- The front edge strip of a lift-up writing flap. It covers the raw edge of a plywood board and is where the owner lifts the flap.
- Datum: the flap's top face; the flap is 10 mm thick and 169 mm from back to front. The plywood is cut to suit this strip's width.
- Ends: it fits between two rosewood end members 306.6 mm apart, each with a groove 3.4 mm wide and 10.5 mm deep, centred 5 mm below the top.
- Pull tab: a half-round of 0.5 mm leather, 11 mm in radius, reaches over the strip from the middle of the plywood's edge. Its underside lies 0.7 mm below the flap's top, and a fingernail must get under it.
- Handled daily; seen from above.
- 120 a year.

This strip is seen and touched next to rosewood end members, so it is rosewood too, varnished. It is the flap's full 10 mm thick and 20 mm wide.

The width comes from the pull tab. A half-round dish, 15 mm in radius, gives a fingernail 4 mm of room round the tab, and 5 mm of full-height wood remains in front of it. The dish is 2.5 mm deep, which leaves 1.8 mm under the leather.

At each end a tongue 10 mm long and 3.2 mm thick goes into the groove of the end member. The strip is therefore held by wood as well as by the glue along the plywood when someone pulls the tab. It is routed from both faces: the dish from above, the tongues from each side.

The part in FreeCAD (millimetres):

```python
"""Base lipping."""

import FreeCAD as App
import Part
from FreeCAD import Vector

LENGTH = 400
WALL = 12
IN_Y = LENGTH / 2 - WALL
FLAP_T = 10
CLEAT, LIPPING, TONGUE_L, TONGUE_T, FLAP_PLAY = 34, 20, 10, 3.2, 0.7
BOARD_Y = IN_Y - FLAP_PLAY - CLEAT
DISH_R = 15
BUTTON_T = 2.5

# a flap member with a tongue at each end
lipping = Part.makeBox(LIPPING, 2 * BOARD_Y, FLAP_T, Vector(0, -BOARD_Y, -FLAP_T))
tongues = Part.makeBox(
    LIPPING,
    2 * (BOARD_Y + TONGUE_L),
    TONGUE_T,
    Vector(0, -(BOARD_Y + TONGUE_L), -(FLAP_T + TONGUE_T) / 2),
)
dish = Part.makeCylinder(
    DISH_R, BUTTON_T, Vector(0, 0, 0), Vector(0, 0, -1)
)  # a nail gets under the pull tab

result = lipping.fuse(tongues).cut(dish).removeSplitter()
Part.show(result)
```
